This is the elbow of a robot arm; it joins the elbow drive to the forearm. The datum is the elbow axis and the flat face toward the motor. There a motor adapter enters with a 182 mm spigot and eight M8 on a 206 mm circle. The reducer comes from the other side and seats 54 mm deep: body 120 mm, flange 145 mm, sixteen M6 on 133 mm. The forearm's plate stands 128 mm ahead, on a ledge 175 mm up, its centre 34 mm deep, with M8 screws 186 and 204 mm up, 18 mm either side, and an 8 mm dowel between. An end stop, 48 mm ahead and 84 mm up on the far side, has a 20 x 44 mm key and takes 30 kN. The upper arm turns past 81 mm deep. The drive peaks at 610 N m, grease fills the reducer's room, and the robot, up to 180 kg, is lifted here by an M12 eye bolt. 50 a year.

A ring for the drive and a slanted web up to the forearm make an awkward billet but an easy casting. I sand-cast it in A356, with 1° of draft from a parting through the ring, and mill only the joint faces and bores. At 50 a year a simple pattern is enough.

The ring is 230 mm across where the adapter's screws sit, then steps down to a 174 mm neck round the reducer. Both seats have rebates for O-rings, which close the grease room. The far face ends 70 mm deep, 11 mm short of the upper arm.

The web is 66 mm deep and hollowed from the far side to a 10 mm wall, so its edges stay as flanges where bending is highest. The forearm's plate stands on a milled ledge, which takes its weight off the screws. The stop's key has a pocket that bears the crash force. The eye bolt's thread runs through the crest into the hollow, so 21 mm of it bears, 1.7 diameters. That is short of the two that aluminium likes, but 180 kg puts only about 5 MPa of shear on it.

CAD program (build123d, mm):

```python
"""Elbow housing. The elbow axis is y, z is up and ahead is -x; the flat face toward the motor lies at y = 26, so a depth of 0 is y = 26."""

from collections import namedtuple
from functools import cache
from build123d import *

J4_RISE, J4_SIDE = 270, 60
J2_POSE = 31.5
J3_DOWN, J3_UP = 60, 222  # from the pose; the J4 plate would meet the shoulder ring at 230
PITCH = {3: 0.5, 4: 0.7, 5: 0.8, 6: 1, 8: 1.25, 10: 1.5, 12: 1.75}
TAP_DRILL = {3: 2.5, 4: 3.3, 5: 4.2, 6: 5, 8: 6.8, 10: 8.5, 12: 10.2}
LEAD_IN = 0.5
REBATE_WIDTH = 2.8
REBATE_DEPTH = 1.55
PRESS = 0.02  # off the seats of dowels
DOWEL, DOWEL_LENGTH = MAIN_PIN = 8, 24
ZERO_WIDTH, ZERO_DEPTH = 6, 3  # at the zero of J2 to J6 a gauge blade fits a groove on each side of the joint
DRAFT, CAST_BLEND, CAST_STOCK = 1.5, 4, 3
Cycloid = namedtuple("Cycloid", "name ratio body flange flange_t pcd m rear height output out_pcd out_m race cranks crank pinion bore grams")
J3_REDUCER = Cycloid("two-stage cycloidal reducer, 145 case, 105 to 1, 245 N m", 105, 120, 145, 16, 133, 6, 20, 30, 100, 76, 8, 44, 27, 15, 20, 22, 4200)  # RV-25N class
CASE_SCREWS = 16
Wave = namedtuple("Wave", "name ratio flange flange_t pcd count m sunk rear rear_h body top output height out_pcd out_angles out_m out_t pilot cup shaft shaft_l grams pin_pcd pin_angle")
Stop = namedtuple("Stop", "length width bevel height key sunk holes")
STOP_BLOCK = Stop(34, 50, 30, 60, (20, 44, 8), 8, 24)  # J2 and J3: met by the lugs of the upper arm
STOP_M = 10
KEY_PLAY = 0.1
KEY_GAP = 0.5
J3_STOP_R = 97
J3_LUG_TURN = -20
STOP_PAST = 34
J3_LUG_SPREAD = (360 - J3_DOWN - J3_UP) / 2 - STOP_PAST  # the lug is a wedge, so that one block ends both ways of J3
RING_Y = 26
RING_BACK = 96
OUTPUT_Y = 110
Adapter = namedtuple("Adapter", "flange boss spigot room pcd count plug")
J3_ADAPTER = Adapter(226, 180, 182, 166, 206, 8, 77)
ADAPTER_SPIGOT = 5
ELBOW_D, ELBOW_NECK, ELBOW_STEP_Y, ELBOW_ROOM, ELBOW_ROOM_Y = 230, 174, 56, 140, 54
J3_SEAT_Y = OUTPUT_Y - J3_REDUCER.height
ELBOW_WEB_Y, ELBOW_WALL, ELBOW_PARTING = 30, 10, 38
PLATE_FRONT = -168
PLATE_BACK = -128
PLATE_R = 98
PLATE_FOOT = 95
LEDGE_Z = J4_RISE - PLATE_FOOT
CREST_Z = 232
ELBOW_WEB = ((86, 72), (-58, CREST_Z), (PLATE_BACK, CREST_Z), (PLATE_BACK, LEDGE_Z), (-165, LEDGE_Z), (-165, 120), (-104, 80), (-70, 30))
ELBOW_POCKET = ((-30, 125), (-30, 183), (-52, 208), (-96, 208), (-96, 160), (-152, 160), (-152, 128), (-92, 90))
ELBOW_BAY = ((-6, 90), (64, 78), (-6, 156))
LIFT_M, LIFT_AT, LIFT_SEAT, LIFT_SUNK, LIFT_THREAD = 12, (-80, 63), 32, 2.5, 23
PLATE_BOLTS = (18, (84, 66))
JUNCTION_X = 104
EAR_HOLES = 56
ELBOW_CLIP_AT, WEB_CLIP_AT, WEB_EARTH_AT = (-20, 174), (-18, 136), (-19, 172)
UP = (0, 0, 1)
NEAR = (0, -1, 0)
FAR = (0, 1, 0)
AHEAD = (-1, 0, 0)
BEHIND = (1, 0, 0)
STANDING, HANGING = (Align.CENTER, Align.CENTER, Align.MIN), (Align.CENTER, Align.CENTER, Align.MAX)


def face(way, x=0, y=0, z=0):
    """A frame at x, y, z whose own z looks the given way."""
    return Location(Plane(origin=(x, y, z), x_dir=NEAR if way[0] else BEHIND, z_dir=way))


def turned(angle):
    return Rot(0, 0, angle)


def raised(height):
    return Pos(0, 0, height)


def polar(frame, pcd, angles):
    return [frame * turned(angle) * Pos(pcd / 2, 0, 0) for angle in angles]


def circle(frame, pcd, count, start=0):
    return polar(frame, pcd, [start + 360 * k / count for k in range(count)])


def grid(frame, width, height):
    """Four corners of a rectangle, or the two ends of a line."""
    return [frame * Pos(x, y, 0) for x in sorted({-width / 2, width / 2}) for y in sorted({-height / 2, height / 2})]


PLATE = face(AHEAD, PLATE_FRONT, J4_SIDE, J4_RISE)  # in the elbow: z along the forearm, x toward the J4 motor, y up
RING_FACE = face(FAR, y=RING_BACK)
J3_LUG_POSE = 90 + J2_POSE - J3_LUG_TURN
J3_STOP, = polar(RING_FACE, 2 * J3_STOP_R, [J3_LUG_POSE + J3_LUG_SPREAD + J3_DOWN + STOP_PAST])
PLATE_HOLES = [Pos(side * PLATE_BOLTS[0], -below) for below in PLATE_BOLTS[1] for side in (-1, 1)]
PLATE_DOWEL = Pos(0, -sum(PLATE_BOLTS[1]) / 2, PLATE_FRONT - PLATE_BACK)
ELBOW_JUNCTION = face(FAR, JUNCTION_X, ELBOW_STEP_Y)
ELBOW_EARTH = face(FAR, WEB_EARTH_AT[0], RING_BACK, WEB_EARTH_AT[1]) * turned(90)
WEB_CLIP = face(FAR, WEB_CLIP_AT[0], RING_BACK, WEB_CLIP_AT[1]) * turned(-70)
ELBOW_CLIP = face(NEAR, ELBOW_CLIP_AT[0], ELBOW_WEB_Y, ELBOW_CLIP_AT[1]) * turned(42)
LIFT_EYE = face(UP, *LIFT_AT, CREST_Z)
ELBOW_THREADS = circle(face(NEAR, y=RING_Y), J3_ADAPTER.pcd, J3_ADAPTER.count, 180 / J3_ADAPTER.count)
OPEN_THREADS = [hole for hole in ELBOW_THREADS if hole.position.Z < ELBOW_NECK / 2]  # those clear of the web run through the ring


def case_holes(frame, unit):
    count = unit.count if isinstance(unit, Wave) else CASE_SCREWS
    return circle(frame, unit.pcd, count, 180 / count)


def stop_holes(stop, *places):
    return [hole for place in places for hole in grid(place, 0, stop.holes)]


def bore(places, d, depth):
    with Locations(places):
        Cylinder(d / 2, depth, align=HANGING, mode=Mode.SUBTRACT)


def seat(places, d, depth):
    """A bore that locates something, with its lead-in."""
    bore(places, d, depth)
    with Locations(places):
        Cone(d / 2, d / 2 + LEAD_IN, LEAD_IN, align=HANGING, mode=Mode.SUBTRACT)


def sealed_seat(place, d, depth):
    """A seat with an O-ring's rebate round its mouth."""
    bore(place, d + 2 * REBATE_WIDTH, REBATE_DEPTH)
    seat(place * raised(-REBATE_DEPTH), d, depth - REBATE_DEPTH)


def tapped(places, m, depth):
    """A blind thread; the drill goes three pitches further."""
    bore(places, m, depth)
    bore(places, TAP_DRILL[m], depth + 3 * PITCH[m])


def zero_groove(place, start, end):
    """A groove for the mastering gauge along a place's x; its round ends reach from start to end."""
    with BuildSketch() as groove:
        with Locations(((start + end) / 2, 0)):
            SlotOverall(end - start, ZERO_WIDTH)
    extrude(place * groove.sketch, -ZERO_DEPTH, mode=Mode.SUBTRACT)


def recess(place, width, height, radius, depth):
    with BuildSketch() as outline:
        RectangleRounded(width, height, radius)
    extrude(place * outline.sketch, -depth, mode=Mode.SUBTRACT)


def key_pocket(place, stop, gap=0):
    length, width, radius = stop.key
    recess(place, length + KEY_PLAY, width + KEY_PLAY, radius + KEY_PLAY / 2, stop.sunk + gap)


def block_seat(place):
    """A stop block stands on the face."""
    key_pocket(place, STOP_BLOCK, KEY_GAP)
    tapped(stop_holes(STOP_BLOCK, place * raised(-STOP_BLOCK.sunk - KEY_GAP)), STOP_M, 25)


def across(y):
    """A sketch plane square to J2 and J3, with x and z as they are; it looks toward the near side."""
    return Plane.XZ.offset(-y)


def drafted(sketch, parting, near, far):
    """A cast wall from y = near to far, with draft both ways from the parting."""
    outline = across(parting) * sketch
    extrude(outline, parting - near, dir=NEAR, taper=1)
    extrude(outline, far - parting, dir=FAR, taper=1)


def level_edges(builder, y):
    return [e for e in builder.edges() if all(abs((e @ t).Y - y) < 0.01 for t in (0, 0.5, 1))]


def inside_corner(builder, edge):
    one, other = [side.normal_at(edge @ 0.5) for side in builder.faces() if edge in side.edges()]
    return one.dot(other) < 0.98 and builder.part.is_inside(edge @ 0.5 + (one - other).normalized() * 0.3)


def cycloid_seat(frame, unit, adapter, seat_y, room, room_y):
    """The bores and threads of a joint ring: the reducer from the far side, its motor adapter from the near side."""
    near, rim = frame * face(NEAR, y=RING_Y), frame * face(FAR, y=seat_y)
    bore(frame * face(FAR, y=RING_BACK), unit.flange + 4, RING_BACK - seat_y)
    sealed_seat(rim, unit.body, seat_y - room_y)
    sealed_seat(near, adapter.spigot, ADAPTER_SPIGOT + 1)
    bore(near, room, room_y - RING_Y)
    tapped(case_holes(rim, unit), unit.m, 17)
    tapped(circle(near, adapter.pcd, adapter.count, 180 / adapter.count), 8, 18)


@cache
def elbow_casting(stock=0):
    """Ring, neck and slanted web, with stock on the faces that are milled."""
    corners = [(x - CAST_STOCK * (x == PLATE_BACK), z + CAST_STOCK * (z == LEDGE_Z)) for x, z in ELBOW_WEB]
    with BuildSketch() as web:
        Polygon(*corners, align=None)
        fillet([v for v in web.vertices() if v.Y < LEDGE_Z or v.X > PLATE_BACK + 1], 12)
    with BuildSketch() as ring:
        Circle(ELBOW_D / 2)
    with BuildSketch() as pocket:
        Polygon(*ELBOW_POCKET, align=None)
        fillet(pocket.vertices(), 10)
    with BuildSketch() as bay:
        Polygon(*ELBOW_BAY, align=None)
        fillet(bay.vertices(), 2 * CAST_BLEND)
    with BuildPart() as casting:
        drafted(ring.sketch, ELBOW_PARTING, RING_Y - stock, ELBOW_STEP_Y)
        with Locations(face(FAR, y=ELBOW_STEP_Y)):
            Cone(ELBOW_NECK / 2, ELBOW_NECK / 2 - 0.8, RING_BACK - ELBOW_STEP_Y + stock, align=STANDING)
        fillet([e for e in level_edges(casting, ELBOW_STEP_Y) if inside_corner(casting, e)], CAST_BLEND)
        drafted(web.sketch, ELBOW_PARTING, ELBOW_WEB_Y, RING_BACK + stock)
        extrude(across(ELBOW_WEB_Y + ELBOW_WALL) * pocket.sketch, RING_BACK - ELBOW_WEB_Y, dir=FAR, taper=-DRAFT, mode=Mode.SUBTRACT)
        fillet(level_edges(casting, ELBOW_WEB_Y + ELBOW_WALL), CAST_BLEND)
        room = Solid.extrude_taper(across(RING_BACK + stock) * bay.face(), Vector(NEAR) * (RING_BACK + stock - ELBOW_STEP_Y), DRAFT)
        add(room.fillet(CAST_BLEND, room.faces().sort_by(Axis.Y)[0].edges()), mode=Mode.SUBTRACT)
    return casting.part


J3_ZERO = RING_FACE * turned(J3_LUG_POSE - J2_POSE), J3_REDUCER.flange / 2 - ZERO_WIDTH, ELBOW_NECK / 2 + ZERO_WIDTH  # the forearm square to the upper arm

with BuildPart() as housing:
    add(elbow_casting())
    with Locations((PLATE_BACK, J4_SIDE, LEDGE_Z)):  # milled seat of the J4 plate
        Box(PLATE_R, PLATE_R, PLATE_R, align=(Align.MAX, Align.CENTER, Align.MIN), mode=Mode.SUBTRACT)
    cycloid_seat(Location(), J3_REDUCER, J3_ADAPTER, J3_SEAT_Y, ELBOW_ROOM, ELBOW_ROOM_Y)
    bore(OPEN_THREADS, 8, ELBOW_STEP_Y - RING_Y)
    bore(LIFT_EYE, LIFT_SEAT, LIFT_SUNK)
    bore(LIFT_EYE, LIFT_M, LIFT_SUNK + LIFT_THREAD)
    block_seat(J3_STOP)
    zero_groove(*J3_ZERO)
    tapped(grid(ELBOW_JUNCTION, 0, EAR_HOLES), 4, 10)
    tapped([ELBOW_CLIP, WEB_CLIP, ELBOW_EARTH], 5, 12)
    tapped([PLATE * hole * raised(PLATE_FRONT - PLATE_BACK) for hole in PLATE_HOLES], 8, 20)
    seat(PLATE * PLATE_DOWEL, DOWEL - PRESS, DOWEL_LENGTH / 2 + 3)

result = housing.part
```
